Two mower side plates, 2 mm thick with inner faces 392 mm apart, need a cross-member low at the rear that also anchors the bed knife's adjustment and carries the grass catcher. Measured from either plate's inner face, an M6 adjusting bolt must stand fast and square to the member at 36 mm, both bolts parallel, and a catcher hook with a 13 mm opening drops over it at 19 mm; an M5 x 8 screw comes through each plate on the member's axis. Each adjusting bolt may push or pull with 100 N and the full catcher adds about 30 N, all in wet grass, for 50,000 mowers a year with one member each.

A plain round bar does all three jobs. At 12 mm it drops into the 13 mm hooks with 1 mm to spare, and it still leaves 3 mm of steel on each side of an M6 cross hole.

The bar is sawn to 392 mm, so its ends set the distance between the plates. Each end is tapped M5 for 9 mm; the screw reaches 6 mm in after passing the plate. Two M6 holes go right through at 160 mm from the middle, giving the adjusting bolts 12 mm of thread.

The weakest section is at those holes. There 100 N x 36 mm, plus 15 N x 19 mm from a hook, makes about 3,900 N·mm on about 50 mm³, or 78 MPa, which is low for steel.

The work is all drilling and tapping, with no welding, so free-cutting 11SMnPb30 suits it. Zinc plating protects it from the wet.

CAD program (FreeCAD, mm):

```python
"""Tie rod."""

import FreeCAD as App
import Part
from FreeCAD import Vector

PLATE_X = 202
PANEL_H = 6
INNER_X = PLATE_X - PANEL_H
TIE_D = 12
TIE_TAP = 9
ADJUSTER_X = 160


def tapped_rod(d, half):
    rod = Part.makeCylinder(d / 2, 2 * half, Vector(-half, 0, 0), Vector(1, 0, 0))
    for side in (-1, 1):
        end = Vector(side * half, 0, 0)
        inward = Vector(-side, 0, 0)
        thread = Part.makeCylinder(5 / 2, TIE_TAP, end, inward)  # M5
        drill = Part.makeCylinder(4.2 / 2, TIE_TAP + 3, end, inward)
        rod = rod.cut(thread.fuse(drill))
    return rod


adjuster_holes = [
    Part.makeCylinder(3, 2 * TIE_D, Vector(x, 0, -TIE_D))  # M6
    for x in (-ADJUSTER_X, ADJUSTER_X)
]

result = tapped_rod(TIE_D, INNER_X).cut(adjuster_holes)
Part.show(result)
```
